Two hubs in a coil-handling machine are each kept on their shaft by an M10 bolt in the shaft's end, which lies 1 mm below the hub's face, and this piece goes under the bolt's head; torque passes through keys or splines, so it only stops the hub from creeping off. One hub is a pinion with a 35 mm bore, keyways 42 mm across and tooth roots on a 62 mm circle, which must stay clear; the other is a 70 mm sprocket hub whose splined bore measures 49 mm across its grooves, with a cover 16 mm in front of its face. The machine is built 12 times a year, so 24 are needed, and they work in damp, dusty air.

One size can serve both hubs if its diameter lies between 49 mm, the wider bore, and 62 mm, the pinion's tooth roots. 56 mm leaves a seat 3.5 mm wide round the splined bore and stays 3 mm inside the roots.

With no thrust to carry, the washer feels only the bolt's own pull. Over the splined bore, 5 mm of mild steel bears about 10 kN before it dishes into the 1 mm gap above the shaft's end. An M10 bolt of grade 8.8 pulls with about 25 kN at its usual 49 N m, so here it is tightened to only 10 N m, which gives 5 kN, and is secured with locking compound. Mild steel is then enough. At 5 mm thick, the washer and a 6.4 mm bolt head leave 4.6 mm to the cover. The 11 mm hole clears the M10 bolt.

It is a flat disc with one hole, so it is laser-cut from sheet and needs no turning. Zinc plating protects it from the damp.

CAD program (FreeCAD, mm):

```python
"""Pinion washer."""

import FreeCAD as App
import Part
from FreeCAD import Vector

CLEAR = {4: 4.5, 5: 5.5, 6: 6.6, 8: 9, 10: 11, 12: 13.5, 16: 17.5}

washer = Part.makeCylinder(28, 5)
hole = Part.makeCylinder(CLEAR[10] / 2, 5, Vector(0, 0, 0))

result = washer.cut(hole)
Part.show(result)
```
